This part links a ball nut to the end fitting that drives a slide table, and travels 51 mm in and out of the body.

Datum: the end fitting's flange.
- End fitting: flange 17 mm across; behind it a 1.5 mm neck, then 4.5 mm of M12 × 1 male thread.
- Ball nut: flange face 72 mm from the datum, 18 mm in diameter. From it a 13 mm pilot runs 6.5 mm forward, then 6 mm of M12 × 1 male thread.
- A loose guide ring, 15.65 mm bore and 4.85 mm long, is carried against the nut's flange.
- A 6 mm ball screw turns inside along the axis.
- The body's bore is 19 mm; only the guide ring may touch it.
- Load: 90 N either way, 320 N on hitting the end cushion at full speed.
- Both threads are tightened by hand tools.
- Keep it light; 1,500 a year.

The working loads hardly matter here; weight, wear and the tightening of the nut do. The rod is turned from 6061-T6 tube and hard anodised. It weighs about 29 g, where steel would weigh over 80 g.

It is 72 mm long and 18 mm in diameter, which leaves 0.5 mm to the body's bore all round. An 11 mm bore clears the screw by 2.5 mm. Each end has an M12 × 1 thread, 7.5 mm long in front and 7.2 mm behind; at the rear a 13 mm counterbore behind the thread centres the nut.

The last 5 mm are turned down to 15.5 mm, so the guide ring is trapped between this step and the nut's flange. The end face there is the weakest section: inside its broken edges, 14.9 over 13.6 mm is 29 mm², and 320 N gives 11 MPa. Tightening the nut loads this face far more: 5 N m gives about 5 / (0.2 × 0.012) = 2.1 kN, or 72 MPa, against a yield point of about 240 MPa. Tighten the nut to 5 N m; the usual torque for a steel M12 screw would crush the face.

Two flats, 16 mm across and 6 mm long, at the front take a spanner while nut and fitting are tightened.

The part in CadQuery (millimetres):

```python
"""Rod."""

import cadquery as cq

EDGE = 0.3  # lead-in and broken edge
BORE_L = 76.5
STOP_T = 2.5
HOME_GAP = 1  # with the table fully in, the nut meets the end cushion, and the table's front plate stays this far from a steel stop on the body
HOME_X = -STOP_T - HOME_GAP
ROD_D = 18
ROD_BORE = 11
ROD_THREAD = 12
ROD_THREAD_L = 7.5
PLUG_T = 2.5
ROD_FLATS, ROD_FLATS_L = 16, 6  # a spanner holds the rod while nut and end fitting (the plug) are tightened
RING_SEAT_D = 15.5
RING_L = 5
NUT_NOSE_L = 6
NUT_D = 13
NUT_BODY_L = 6.5
NUT_FLANGE_T = 2.5
NUT_L = NUT_NOSE_L + NUT_BODY_L + NUT_FLANGE_T
CUSHION_T = 3
NUT_HOME = BORE_L - CUSHION_T - NUT_L  # the nut's front face with the table at home
ROD_L = NUT_HOME + NUT_NOSE_L + NUT_BODY_L - HOME_X - PLUG_T

flats = (
    cq.Workplane("XY")
    .rarray(ROD_D + ROD_FLATS, 1, 2, 1)
    .rect(ROD_D, ROD_D)
    .extrude(ROD_FLATS_L)
)

rod = (
    cq.Workplane("XY")
    .circle(ROD_D / 2)
    .extrude(ROD_L - RING_L)
    .faces(">Z")
    .workplane()
    .circle(RING_SEAT_D / 2)
    .extrude(RING_L)
    .faces("<Z or >Z")
    .edges()
    .chamfer(EDGE)
    .cut(flats)
)
rod = rod.faces("<Z").workplane(origin=(0, 0, 0)).hole(ROD_BORE)
rod = rod.faces("<Z").workplane(origin=(0, 0, 0)).hole(ROD_THREAD, ROD_THREAD_L)
rod = rod.faces(">Z").workplane(origin=(0, 0, ROD_L)).hole(ROD_THREAD, NUT_BODY_L + ROD_THREAD_L)
rod = (
    rod.faces(">Z")
    .workplane(origin=(0, 0, ROD_L))
    .cskHole(NUT_D, NUT_D + 2 * EDGE, 90, NUT_BODY_L + EDGE)
)

result = rod
```
